An encoder rides behind a servo motor on this bracket, and both come off together. Depths are from its front joint face; angles from the top, clockwise seen from the rear.

- Drum in front: 94 hole; O-ring groove out to 119.7 diameter; four M5 screws on a 106 circle at 45, 135, 225 and 315°, with 9 mm washers, driven from the rear.
- Encoder: pilot face at 50, on 2 mm of rubber; three 9 mm rubber bushes on a 42 circle at 60, 180 and 300°. Its shaft reaches forward to 38.
- Coupling: 19 diameter, rear face at 47. The shaft must enter it already guided. A key from outside, at 5°, reaches its clamp screw at depth 42, 6 mm off axis anticlockwise; the hole is then plugged.
- Cover: joint at 45, 92 across, register 62 x 3; six M4, 7 in, on a 78 circle at 30, 60, 150, 180, 270 and 300°.
- Coolant mist.
- 3000 a year.

The shape is a disc, a tube and a thin end web, drawn from two sides, and 3000 a year are wanted, so it is die-cast in A380. The fits are turned afterwards.

The encoder's shaft overlaps the coupling by 47 − 38 = 9 mm. The front spigot is therefore 12 long and guides the adapter 3 mm before they meet. The 122 disc covers the O-ring groove. Flutes beside the tube clear the M5 heads and their driver, and twelve gussets brace the tube between them.

The web is 3 mm, from 45 to 48, which leaves the encoder its 2 mm of rubber. Its rim is the cover's 62 register, and its 24 hole clears the coupling by 2.5 mm all round.

The key hole is threaded M4 for a plug. At depth 42 it would break out of the 4 mm floor, so a rib inside thickens the floor there. Bosses on the floor's inner side keep the cover's threads blind against coolant.

The part in CadQuery (millimetres):

```python
"""Encoder adapter."""

import math
import cadquery as cq

FRAME = 140
SLIP = 0.08  # play of a spigot in its register
LEAD = 0.5  # lead-in chamfer
CLEAR = {2.5: 2.7, 3: 3.4, 4: 4.5, 5: 5.5, 6: 6.6, 10: 11}
PITCH = {2.5: 0.45, 3: 0.5, 4: 0.7, 5: 0.8, 6: 1, 8: 1.25}
LID_PCD = 106
LID_SCREW = 5
DRUM_HOLE = 94
ADAPTER_L, ADAPTER_DISC_D, ADAPTER_DISC_T, ADAPTER_ROOT_D, ADAPTER_END_D, ADAPTER_BAND_L = 45, 122, 4, 97, 93, 6.5
GUSSETS, GUSSET_REACH, FLUTE_D, FLUTE_END_D = 12, 55.5, 11, 13.8
KEY_HOLE_AT = 42
KEY_HOLE_CLOCK = 5
KEY_PLUG = 4
KEY_THREAD_DEEP = 7.5
ADAPTER_SPIGOT_L = 12  # it pilots the adapter 3 before the encoder's shaft meets the coupling
ADAPTER_BORE, ADAPTER_END_BORE, ADAPTER_FLOOR = 87, 85, 4
ADAPTER_NOSE_D, ADAPTER_NOSE_BORE, ADAPTER_WEB, ADAPTER_HOLE = 62, 56, 3, 24
ADAPTER_BOSS_D, ADAPTER_BOSS_L, COVER_THREAD_DEEP, KEY_RIB_W, KEY_RIB_H = 8, 8.5, 8.5, 7, 2.5
COVER_CLOCK = -15
RIB_T = 1.5
RIB_FLARE = 4
COVER_PCD = 78
COVER_CLOCKS = (45, 75, 165, 195, 285, 315)
COVER_SCREW = 4
ENCODER_PCD = 42
ENCODER_CLOCKS = (60, 180, 300)
DAMPER_BUSH_D = 9
CLAMP_OFFSET = 6


def tan(degrees):
    return math.tan(math.radians(degrees))


def clock(radius, angle):
    return radius * math.sin(math.radians(angle)), radius * math.cos(math.radians(angle))


def on_circle(pcd, angles):
    return [clock(pcd / 2, angle) for angle in angles]


def pad_plane(angle, height, z):
    """A face that looks outward at a clock angle, with its y toward the front."""
    return cq.Plane(origin=(*clock(height, angle), z), xDir=(*clock(1, angle + 90), 0), normal=(*clock(1, angle), 0))


def outline(points):
    """A closed outline through (x, y) or (x, y, corner radius)."""
    corners = [p[:2] for p in points]
    sketch = cq.Sketch().polygon(corners + corners[:1])
    for x, y, radius in [p for p in points if len(p) == 3]:
        sketch = sketch.reset().vertices(cq.selectors.NearestToPointSelector((x, y, 0))).fillet(radius)
    return sketch.reset()


def turned(*points):
    """A half section in (radius, z), revolved about the Z axis."""
    return cq.Workplane("XZ").placeSketch(outline(points)).revolve(360, (0, 0, 0), (0, 1, 0))


def spigot(d, root, length, play=SLIP):
    """Outline of a spigot from its root to its tip; a negative length points to the front."""
    r = (d - play) / 2
    return [(r, root), (r, root + length - math.copysign(LEAD, length)), (r - LEAD, root + length)]


def tap_drill_depth(size, depth):
    return depth + 2.5 * PITCH[size]


def tapped_hole(size, depth):
    """The room of a blind thread, from z = 0 down, with the tap drill's end."""
    r, deep = (size - PITCH[size]) / 2, tap_drill_depth(size, depth)
    return turned((0, 0), (size / 2, 0), (size / 2, -depth), (r, -depth), (r, -deep), (0, -deep - r * tan(20)))


def rib(start, end, r2):
    """A rib in the YZ plane. Its crest runs from one (radius, z) to another, and it thickens inward to the radius r2, which gives it draft."""
    (r0, z0), (r1, z1), t = start, end, RIB_T
    root = t + 2 * (r0 - r2) * tan(RIB_FLARE)
    profile = cq.Wire.makePolygon(
        [cq.Vector(x, y, z0) for x, y in ((t / 2, r0), (-t / 2, r0), (-root / 2, r2), (root / 2, r2))], close=True
    )
    blade = cq.Solid.extrudeLinear(profile, [], cq.Vector(0, r1 - r0, z1 - z0))
    room = cq.Workplane("XY", origin=(0, r2, z0)).box(2 * root, r0, z1 - z0, centered=(True, False, False))
    return cq.Workplane(obj=blade).intersect(room)


DIAGONALS = (45, 135, 225, 315)
LID_HOLES = on_circle(LID_PCD, DIAGONALS)
ENCODER_HOLES = on_circle(ENCODER_PCD, ENCODER_CLOCKS)
ADAPTER_HOLES = on_circle(COVER_PCD, [angle + COVER_CLOCK for angle in COVER_CLOCKS])
KEY_HOLE = cq.Workplane(pad_plane(KEY_HOLE_CLOCK, ADAPTER_END_D / 2, KEY_HOLE_AT)).center(-CLAMP_OFFSET, 0)


def adapter_casting():
    """The encoder adapter as it leaves the die, less its machining stock."""
    disc, end, band, floor = ADAPTER_DISC_D / 2, ADAPTER_END_D / 2, ADAPTER_L - ADAPTER_BAND_L, ADAPTER_L - ADAPTER_FLOOR
    casting = turned(
        (DRUM_HOLE / 2, -ADAPTER_SPIGOT_L), (DRUM_HOLE / 2, 0), (disc, 0), (disc - 0.2, ADAPTER_DISC_T, 1),
        (ADAPTER_ROOT_D / 2, ADAPTER_DISC_T, 0.8), (end + 0.5, band), (end, band + 0.5), (end - 0.2, ADAPTER_L),
        (ADAPTER_NOSE_D / 2, ADAPTER_L), (ADAPTER_NOSE_D / 2, ADAPTER_L + ADAPTER_WEB),
        (0, ADAPTER_L + ADAPTER_WEB), (0, -ADAPTER_SPIGOT_L),
    )

    gusset = rib((GUSSET_REACH + 0.3, ADAPTER_DISC_T - 1), (end, band), end - 1)
    for i in range(GUSSETS):
        casting = casting.union(gusset.rotate((0, 0, 0), (0, 0, 1), i * 360 / GUSSETS))

    # flutes beside the screw heads
    flute = cq.Workplane(obj=cq.Solid.makeCone(FLUTE_D / 2, FLUTE_END_D / 2, ADAPTER_L - ADAPTER_DISC_T))
    for x, y in LID_HOLES:
        casting = casting.cut(flute.translate((x, y, ADAPTER_DISC_T)))

    casting = casting.cut(turned(
        (0, -ADAPTER_SPIGOT_L), (ADAPTER_BORE / 2, -ADAPTER_SPIGOT_L), (ADAPTER_END_BORE / 2, floor, 1.5),
        (ADAPTER_NOSE_BORE / 2 + 0.3, floor, 1), (ADAPTER_NOSE_BORE / 2, ADAPTER_L, 0.8), (0, ADAPTER_L),
    ))

    half, inner, outer = ADAPTER_BOSS_D / 2 + 0.5, (COVER_PCD - ADAPTER_BOSS_D) / 2 - 0.5, ADAPTER_END_BORE / 2 + 2
    boss = (
        cq.Workplane("XY", origin=(0, 0, floor + 1))
        .placeSketch(outline([(inner, half, half - 1), (inner, -half, half - 1), (outer, -half), (outer, half)]))
        .extrude(-(ADAPTER_BOSS_L + 1), taper=3)
    )
    for angle in COVER_CLOCKS:
        casting = casting.union(boss.rotate((0, 0, 0), (0, 0, 1), 90 - angle - COVER_CLOCK))

    key_rib_l = (ADAPTER_END_BORE - ADAPTER_NOSE_BORE) / 2
    key_rib = (
        cq.Workplane("XY", origin=(0, 0, floor + 1))
        .moveTo(-CLAMP_OFFSET, ADAPTER_NOSE_BORE / 2 + 1.5 + key_rib_l / 2)
        .rect(KEY_RIB_W + 0.5, key_rib_l)
        .extrude(-(KEY_RIB_H + 1), taper=4)
        .rotate((0, 0, 0), (0, 0, 1), -KEY_HOLE_CLOCK)
    )
    return casting.union(key_rib)


adapter = adapter_casting()
for d, root, length in ((DRUM_HOLE, 0, -ADAPTER_SPIGOT_L), (ADAPTER_NOSE_D, ADAPTER_L, ADAPTER_WEB)):
    adapter = adapter.cut(turned(*spigot(d, root, length), (FRAME, root + length), (FRAME, root)))

adapter = (
    adapter.copyWorkplane(cq.Workplane("XY", origin=(0, 0, ADAPTER_L + ADAPTER_WEB)))
    .pushPoints([(0, 0)])
    .hole(ADAPTER_HOLE)
    .pushPoints(ENCODER_HOLES)
    .hole(DAMPER_BUSH_D)
    .pushPoints(LID_HOLES)
    .hole(CLEAR[LID_SCREW])
)

cover_thread = tapped_hole(COVER_SCREW, COVER_THREAD_DEEP)
for x, y in ADAPTER_HOLES:
    adapter = adapter.cut(cover_thread.translate((x, y, ADAPTER_L)))

# a key reaches the coupling's rear screw through this
adapter = adapter.copyWorkplane(KEY_HOLE).pushPoints([(0, 0)]).hole(KEY_PLUG, KEY_THREAD_DEEP)
adapter = adapter.copyWorkplane(KEY_HOLE).pushPoints([(0, 0)]).hole(KEY_PLUG - PITCH[KEY_PLUG], ADAPTER_END_D / 4)

result = adapter
```
